Design the top cover of a toy quadcopter's body. Datum: craft's middle, floor at z = 0. Four equal arms run along the diagonals, x outward.

- The lower half's rim passes (x, ±y) 25.2/25.2, 36.5/17.7, 55/13.1, 77/10.4 and 87/9.7, then rounds the rotor axis (x = 113.1) at radius 14.3. Its height is 81.05 − 0.036x. A tongue 1.05 high stands 0.5 inside it, with a 4.7 mm gap round the guard's screw.
- The lower half offers 1.6 mm holes from below at x = 30 (seat z = 85), x = 91.5 (z = 79) and x = 98.3, y = ±6.5, where a motor plate's top lies at z = 76.7. Its 1.2 mm dowels at x = 113.1, y = ±11 stand up through the plate to z = 77.3, and the plate must be held down round them.
- Each motor, 7 mm across at x = 102.8, ends at z = 91.1, must not turn or rise, and sheds 1.6 W. Its leads arch over its tail, up to z = 93.1.
- A 3.8 mm spacer turns on each rotor axis. Blades sweep above z = 97.8.
- A propeller guard stands on each arm's end at z = 80.8, with 1.5 mm pegs at x = 118.6, y = ±8.05. Its eye sits at z = 82, on a screw at x = 125.8 that bites into the lower half.
- A slide switch lies loose in its seat 28.6 mm behind the craft's middle, midway between the rear arms. Its top is at z = 81, and it must not lift out.

We need 300,000 a year, light and good-looking.

The cover has to be light, close four motors in and look clean from above, so it is one ABS moulding with a 0.92 mm wall. At 300,000 a year a complex mould pays.

A tower rises over each motor to z = 94.1, below the blades. Inside it a rib stops the can after 0.2 mm, and two ridges crush by about 0.1 mm on its tail to keep it from turning. Four slots in each tower, with vents and windows along the arms, let the heat out. The slots are cored from below, so they need no slides.

The rim is a thin skirt outside the lower half's tongue, and ribs reach down behind the tongue so that neither edge can be pushed in. Hollow 2.9 mm bosses come down to the given seats and take tapping screws from below, which keeps their heads off the top. Two more in each arm press the motor plate down round its dowels, and a rib ends 0.3 mm above the switch.

Each arm's end is stepped down to z = 80.8, with 1.7 mm holes for the guard's pegs. The spacer turns in a 4.6 mm hole. The plastic enters inside the crown, where the drilled-off sprue cannot be seen.

CAD program (build123d, mm):

```python
"""Upper shell."""

import functools
import math
from build123d import *

PITCH = 160
REACH = PITCH / math.sqrt(2)
ARMS = {"front left": 225, "front right": 315, "rear right": 45, "rear left": 135}
WALL = 0.92
DRAFT = 1.0
SEAM_Z, SEAM_FALL, REVEAL = 81.2, 0.036, 0.15  # the seam falls along each arm; the reveal is the line that shows outside the lap
LAP_H, LAP_SKIRT, LAP_PLAY, LAP_BACK, LAP_LEAN = 0.9, 0.42, 0.08, 1.04, 6  # the lower shell's tongue stands inside the upper one's skirt
GATE_D, DRILL_POINT = 3.0, 118  # the upper shell is fed from inside its crown, and a drill takes the sprue off
POD_R, POD_TOP, POD_KEEL = 14.3, 86.0, 71.6
SHELL_ROWS = [
    (0, 25.2, 25.2, 95.9, 60.2, 0.61, 0.84),
    (7, 29.8, 21.3, 95.8, 60.2, 0.61, 0.82),
    (21, 36.5, 17.7, 94.9, 60.3, 0.59, 0.76),
    (38, 45, 15, 92.5, 61.1, 0.58, 0.70),
    (53, 55, 13.1, 89.8, 63.3, 0.58, 0.65),
    (65, 66, 11.6, 87.9, 65.8, 0.58, 0.62),
    (76, 77, 10.4, 86.6, 68.3, 0.58, 0.62),
    (87, 87, 9.7, 86.0, 70.5, 0.58, 0.64),
    (95, 95, 10, POD_TOP, 71.5, 0.58, 0.72),
    (102, 101, 11.6, POD_TOP, POD_KEEL, 0.60, 0.78),
    (107, 107, 13.4, POD_TOP, POD_KEEL, 0.62, 0.82),
    *[(REACH - a * a / 2700, REACH + POD_R * math.cos(math.radians(a)), POD_R * math.sin(math.radians(a)), POD_TOP, POD_KEEL, 0.64, 0.84) for a in (90, 67.5, 45, 22.5, 0)],
]
RIM_LEAN = 3
LAP_LUG = SHELL_ROWS[6][1:3]  # the place on the rim where a lug backs the tongue
MODULE = 0.3
PINION_TEETH = 9
WHEEL_TEETH = 60
CENTRES = MODULE * (PINION_TEETH + WHEEL_TEETH) / 2
MOTOR_X = REACH - CENTRES
MOTOR_D = 7.0
MOTOR_L = 20
MOTOR_Z = 71.1
MOTOR_FLOAT = 0.2
CRUSH = 0.1
PLATE_Z, PLATE_T = 75.5, 1.2
EAR = (98.3, 6.5)
DOWEL_Y = 11.0
TOWER_X, TOWER_TOP, TOWER_R, TOWER_LEAN = 102.5, 94.1, 4.6, 8.7
TOWER_SLOTS, TOWER_SLOT_W, TOWER_SLOT_TOP, TOWER_SLOT_R = (-120, -40, 40, 120), 1.8, 92.9, 6.15
POD_WINDOW, POD_WINDOW_SIZE, POD_WINDOW_WAY = (103.9, 9.7, 81.9), (6.8, 2.2), (108, 38)  # bearing and rise
POD_SCOOP, POD_SCOOP_Z = [(100.2, 7.4), (108.4, 9.9), (107.6, 14.5), (98.0, 11.8)], 80.6  # the recess that frames the window
STEP_Z, STEP_X, STEP_Y, STEP_NOSE = 80.8, 116.3, 7.4, (123.2, 1.0)
TIP_X = 125.8
TIP_D = 4.2
BADGE_X, BADGE_SIZE, BADGE_H = 90, (3.6, 2.4), 0.3
SHAFT_HOLE_D = 4.6
VENTS, VENT_W, VENT_WAY = [((52.6, 10.2, 84.9), 8.8), ((57.3, 9.7, 84.1), 6.9), ((61.8, 9.3, 83.5), 5.2)], 1.9, (130, 42)
SCOOP, SCOOP_DEPTH = [(53.9, 6.4), (66.0, 6.9), (59.2, 13.7), (44.7, 16.1)], 0.3
PILOT_D = 1.1
CLEAR_D = 1.6
BOSS_D = 2.9
SHELL_BOSSES = [(30, 0, 85.0), (91.5, 0, 79.0)]  # x, y, height at which the two shells' bosses meet
FIT = 0.1
SWITCH_SIZE = (8.6, 4.4, 4.4)
SWITCH_Y = 28.6
SWITCH_Z = 76.6
YOKE_Z = (82.0, 86.6)
GUARD_PEG = (5.5, 8.05)
GUARD_PEG_D = 1.5


def tan(degrees):
    return math.tan(math.radians(degrees))


def way(bearing, rise=0):
    """A unit vector from its bearing in plan and its rise."""
    return Vector(1, 0, 0).rotate(Axis.Y, -rise).rotate(Axis.Z, bearing)


def seam(x):
    return SEAM_Z - SEAM_FALL * x


def pin(x, y, root, tip, d, draft=DRAFT):
    """An upright pin, boss or cored hole: d across at its tip, wider toward its root."""
    length = abs(tip - root)
    stand = Plane((x, y, root), z_dir=(0, 0, tip - root))
    return Solid.make_cone(d / 2 + length * tan(draft), d / 2, length, stand) if draft else Solid.make_cylinder(d / 2, length, stand)


def spigot(x, y, root, tip, d, lead=0.25):
    """A boss or dowel with a lead-in chamfer at its tip."""
    with BuildPart() as part:
        add(pin(x, y, root, tip, d))
        chamfer(part.edges().filter_by(GeomType.CIRCLE).sort_by(Axis.Z)[-1 if tip > root else 0], lead)
    return part.part


def rib(x0, x1, y0, y1, root, tip, draft=0.7):
    """An upright rib or cored pocket with the given plan at its tip, wider toward its root."""
    grow = abs(tip - root) * tan(draft)
    (x0, x1), (y0, y1) = sorted((x0, x1)), sorted((y0, y1))
    plans = [Wire.make_polygon([(x0 - g, y0 - g, z), (x1 + g, y0 - g, z), (x1 + g, y1 + g, z), (x0 - g, y1 + g, z)]) for g, z in ((grow, root), (0, tip))]
    return Solid.make_loft(plans, ruled=True)


def on_arms(*shapes):
    """Features of one arm, repeated on all four."""
    return [shape.rotate(Axis.Z, angle) for angle in ARMS.values() for shape in shapes]


def eased(rows, steps, before=None, after=None):
    """The rows, with more between them on a smooth curve."""
    before = before or [2 * a - b for a, b in zip(rows[0], rows[1])]
    after = after or [2 * a - b for a, b in zip(rows[-1], rows[-2])]
    run, out = [before, *rows, after], []
    for four in zip(run, run[1:], run[2:], run[3:]):
        for t in (k / steps for k in range(steps)):
            out.append(tuple(b + t * (c - a + t * (2 * a - 5 * b + 4 * c - d + t * (3 * (b - c) + d - a))) / 2 for a, b, c, d in zip(*four)))
    return [*out, tuple(rows[-1])]


@functools.cache
def shell_rows():
    waist, tip = SHELL_ROWS[1], SHELL_ROWS[-2]
    return eased(SHELL_ROWS, 2, (waist[0], waist[2], waist[1], *waist[3:]), (tip[0], tip[1], -tip[2], *tip[3:]))


@functools.cache
def hull(side, inset=0.0, lap=False):
    """One arm of the X-shaped body above (1) or below (-1) the seam, lofted from waist to pod. With an inset, it runs on past the seam.
    With lap, its rim has the step of the lap joint: the rebate inside the upper shell, or the outer or inner face of the lower one's tongue."""
    rows, sections, past = shell_rows(), [], side * inset * 0.3 + REVEAL * (side < 0)
    for k, (spine, x, y, crown, keel, full_above, full_below) in enumerate(rows):
        a, b = rows[max(k - 1, 0)], rows[min(k + 1, len(rows) - 1)]
        out = way(45) if k == 0 else way(0) if b is rows[k] else Vector(a[2] - b[2], b[1] - a[1], 0).normalized()
        by_seam = lambda depth, lift: Vector(x, y, seam(x - out.X * depth) + lift) - out * depth
        ridge, full, column = (crown, full_above, 3) if side > 0 else (keel, full_below, 4)
        slope = (b[column] - a[column]) / (b[0] - a[0]) if k else 0
        top, rim = Vector(spine, 0, ridge - side * inset * math.hypot(1, slope)), by_seam(inset, -past)
        run, rise = Vector(rim.X - spine, rim.Y, slope * (rim.X - spine)), (top.Z - rim.Z) * full
        end = by_seam(LAP_BACK, -past) if lap and side < 0 and inset else rim
        flank, steps = Edge.make_bezier(top, top + run * full, rim + Vector(0, 0, rise) - out * abs(rise) * tan(RIM_LEAN), end), []
        if lap and side > 0:
            shoulder = LAP_H + (WALL - inset) / 2
            flank = flank.trim(0, 1 - (shoulder + past) / flank.length)
            steps = [by_seam(LAP_SKIRT * inset / WALL + lift * tan(LAP_LEAN), lift) for lift in (shoulder, -past)]
        elif lap and inset:
            steps = [by_seam(LAP_BACK - LAP_H * tan(DRAFT), LAP_H + 0.3)]
        elif lap:
            steps = [by_seam(LAP_SKIRT + LAP_PLAY + lift * tan(LAP_LEAN), lift) for lift in (-past, LAP_H)]
        corners = [flank @ 1, *steps]
        sections.append((Wire([flank, *[Edge.make_line(p, q) for p, q in zip(corners, corners[1:])]]), top, corners[-1]))
    skin, (_, ridge, waist), tip = Shell.make_loft([section for section, _, _ in sections]), sections[0], sections[-1][2]
    rim = min(skin.edges(), key=lambda edge: sum(min((corner.center() - end).length for corner in edge.vertices()) for end in (waist, tip)))
    middle = Vector(0, 0, waist.Z + SEAM_FALL * waist.X)
    base = Face(Wire([rim, rim.mirror(Plane.XZ), Edge.make_line(waist, middle), Edge.make_line(middle, (waist.X, -waist.Y, waist.Z))]))
    mitre = Face(Wire([*filter(on_mitre, skin.edges()), Edge.make_line(waist, middle), Edge.make_line(middle, ridge)]))
    return Solid(Shell([*skin.faces(), *skin.mirror(Plane.XZ).faces(), mitre, mitre.mirror(Plane.XZ), base]))


def on_mitre(shape):
    return all(abs(abs(corner.Y) - corner.X) < 1e-4 for corner in shape.vertices())


def four_arms(arm):
    """Knits four copies of one arm together at their mitres."""
    return Solid(Shell(on_arms(*[face for face in arm.faces() if not on_mitre(face)])))


def beyond_seam(side, shift=0.0, size=170):
    """All in one arm's quarter that lies above (1) or below (-1) the seam, which may be shifted up."""
    plan = [(0, 0), (size, -size), (size, size)]
    return Solid.make_loft([Wire.make_polygon([(x, y, seam(x) + shift) for x, y in plan]), Wire.make_polygon([(x, y, SEAM_Z + side * 60) for x, y in plan])], ruled=True)


def tower(inset):
    with BuildPart() as part:
        add(pin(TOWER_X, 0, 82 - inset, TOWER_TOP - inset, 2 * (TOWER_R - inset + inset * tan(TOWER_LEAN)), TOWER_LEAN).rotate(Axis((TOWER_X, 0, 0), (0, 0, 1)), 180))
        fillet(part.edges().sort_by(Axis.Z)[-1], 1.1 - inset)
    return part.part


def guard_step(inset):
    """The step in the pod's nose that takes the guard's yoke."""
    half = [(STEP_X - inset, 18), (STEP_X - inset, STEP_Y - 0.42 * inset), (STEP_NOSE[0] - inset, STEP_NOSE[1] - 0.42 * inset)]
    with BuildPart() as part:
        with BuildSketch(Plane.XY.offset(STEP_Z - inset)):
            Polygon(*half, *[(x, -y) for x, y in half[::-1]], (135, -18), (135, 18), align=None)
        extrude(amount=8, taper=-DRAFT)
    return part.part


def upper_arm(inset=0.0):
    with BuildPart() as part:
        add(hull(1, inset, lap=inset > 0))
        add(guard_step(inset), mode=Mode.SUBTRACT)
        add(tower(inset))
    return part.part


def upper_windows(grow=0.0):
    """Vents and pod windows of one arm: each cutter with a point on the steel's shut-off and its bearing."""
    found = []
    for side in (1, -1):
        for (x, y, z), length in VENTS:
            bearing = side * VENT_WAY[0]
            with BuildPart() as cutter:
                with BuildSketch(Plane((x, side * y, z), x_dir=way(bearing + 90), z_dir=way(bearing, VENT_WAY[1]))):
                    RectangleRounded(VENT_W + 2 * grow, length + 2 * grow, 0.6 + grow)
                extrude(amount=2.4, both=True)
            found.append((cutter.part, (x, side * y, z), bearing))
        (x, y, z), bearing = POD_WINDOW, side * POD_WINDOW_WAY[0]
        with BuildPart() as cutter:
            with BuildSketch(Plane((x, side * y, z), x_dir=way(bearing + 90), z_dir=way(bearing, POD_WINDOW_WAY[1]))):
                RectangleRounded(POD_WINDOW_SIZE[0] + 2 * grow, POD_WINDOW_SIZE[1] + 2 * grow, 0.5 + grow)
            extrude(amount=1.5, both=True)
        found.append((cutter.part, (x, side * y, z), bearing))
    return found


def tower_slots(grow=0.0):
    """Cored from below, so that they need no slide."""
    half = TOWER_SLOT_W / 2 + grow
    slot = rib(TOWER_X + 3, TOWER_X + TOWER_SLOT_R + grow, -half, half, POD_TOP - 2.5, TOWER_SLOT_TOP + grow, DRAFT)
    return [slot.rotate(Axis((TOWER_X, 0, 0), (0, 0, 1)), bearing) for bearing in TOWER_SLOTS]


def scoops():
    """The shallow recesses round the vents and pod windows of one arm."""
    with BuildPart() as part:
        for outline, floor in ((SCOOP, SEAM_Z - 0.2), (POD_SCOOP, POD_SCOOP_Z)):
            with BuildSketch(Plane.XY.offset(floor)) as plan:
                Polygon(*outline, align=None)
                fillet(plan.vertices(), 0.8)
            extrude(amount=12)
        add(hull(1, SCOOP_DEPTH), mode=Mode.SUBTRACT)
    return [*part.solids(), *part.part.mirror(Plane.XZ).solids()]


def motor_grip(side):
    """A ridge in the tower that crushes on the motor's tail and keeps the can from turning"""
    tail, tip = MOTOR_Z + MOTOR_L, MOTOR_D / 2 - CRUSH
    rows = ((tail - 3.5, tip + 0.7), (tail - 1.8, tip + 0.03), (TOWER_TOP, tip - 0.07))
    return Solid.make_loft([Wire.make_polygon([(MOTOR_X, side * y, z), (MOTOR_X - 2, side * (y + 2), z), (MOTOR_X + 2, side * (y + 2), z)]) for z, y in rows], ruled=True)


def upper_bosses():
    """The bosses that hang in one arm: four take screws, and two press the motor plate down round the lower shell's dowels. Each is cored right up to the skin"""
    ears = [(EAR[0], side * EAR[1], PLATE_Z + PLATE_T, PILOT_D) for side in (1, -1)]
    dowels = [(REACH, side * DOWEL_Y, PLATE_Z + PLATE_T, CLEAR_D) for side in (1, -1)]
    places = [*[(*boss, PILOT_D) for boss in SHELL_BOSSES], *ears, *dowels]
    return [spigot(x, y, z + 11, z, BOSS_D).cut(pin(x, y, z - 1, z + 12, hole - 0.2, 0.6)) for x, y, z, hole in places]


def lap_lug(side):
    """A rib in the upper shell whose foot reaches down behind the tongue, so that neither rim can be pushed in"""
    (x, y), z = LAP_LUG, seam(LAP_LUG[0])
    face, back = y - LAP_BACK - 1.5 * FIT, y - LAP_BACK - 1.6
    with BuildPart() as lug:
        with BuildSketch(Plane.YZ.offset(x)):
            outline = [(y, z + LAP_H + FIT), (y, POD_TOP + 1), (back - 0.2, POD_TOP + 1), (back, z - 0.8), (face - 0.5, z - 0.8), (face, z), (face, z + LAP_H + FIT)]
            Polygon(*outline, align=None)
        extrude(amount=0.35, both=True)
    return lug.part if side > 0 else lug.part.mirror(Plane.XZ)


bosses = [*upper_bosses(), lap_lug(1), lap_lug(-1)]
with BuildPart() as room:
    add(upper_arm(WALL))
    add(bosses, mode=Mode.SUBTRACT)
    add(rib(MOTOR_X + 1.3, MOTOR_X + 6, -0.45, 0.45, TOWER_TOP, MOTOR_Z + MOTOR_L + MOTOR_FLOAT), mode=Mode.SUBTRACT)  # stop over the motor
    add([motor_grip(side) for side in (1, -1)], mode=Mode.SUBTRACT)
with BuildPart() as feet:
    add(bosses)
    add(beyond_seam(1), mode=Mode.SUBTRACT)
with BuildPart() as tip:
    add(pin(TIP_X, 0, 75, YOKE_Z[0], TIP_D - 0.1))
    add(beyond_seam(-1), mode=Mode.SUBTRACT)
with BuildPart() as arm:
    add(upper_arm())
    with BuildSketch(Plane((BADGE_X, 0, POD_TOP - 0.6))):
        Ellipse(*BADGE_SIZE)
    extrude(amount=0.6 + BADGE_H)
    add([*scoops(), room.part], mode=Mode.SUBTRACT)
    add([feet.part, tip.part])
    add([cutter for cutter, _, _ in upper_windows()] + tower_slots(), mode=Mode.SUBTRACT)
    pegs = [pin(REACH + GUARD_PEG[0], side * GUARD_PEG[1], STEP_Z + 1, STEP_Z - WALL - 0.3, GUARD_PEG_D + 2 * FIT, 0) for side in (1, -1)]
    add([*pegs, pin(REACH, 0, 88, 83, SHAFT_HOLE_D, 0), pin(TIP_X, 0, 83, 75, CLEAR_D, 0)], mode=Mode.SUBTRACT)
with BuildPart() as keeper:  # keeps the switch in its seat
    add(rib(-3, 3, SWITCH_Y - 0.5, SWITCH_Y + 0.5, 95, SWITCH_Z + SWITCH_SIZE[2] + 0.3))
    add(four_arms(hull(1, WALL / 2)), mode=Mode.INTERSECT)
with BuildPart() as gate:  # the ring that the drill's point leaves of the sprue
    with BuildSketch(Plane.XZ):
        inside, r = SHELL_ROWS[0][3] - WALL - FIT, GATE_D / 2
        Polygon((0, inside), (r, inside - r / tan(DRILL_POINT / 2)), (r, inside + WALL / 2), (0, inside + WALL / 2), align=None)
    revolve(axis=Axis.Z)
with BuildPart() as shell:
    add(four_arms(arm.part))
    add([keeper.part, gate.part])

result = shell.part
```
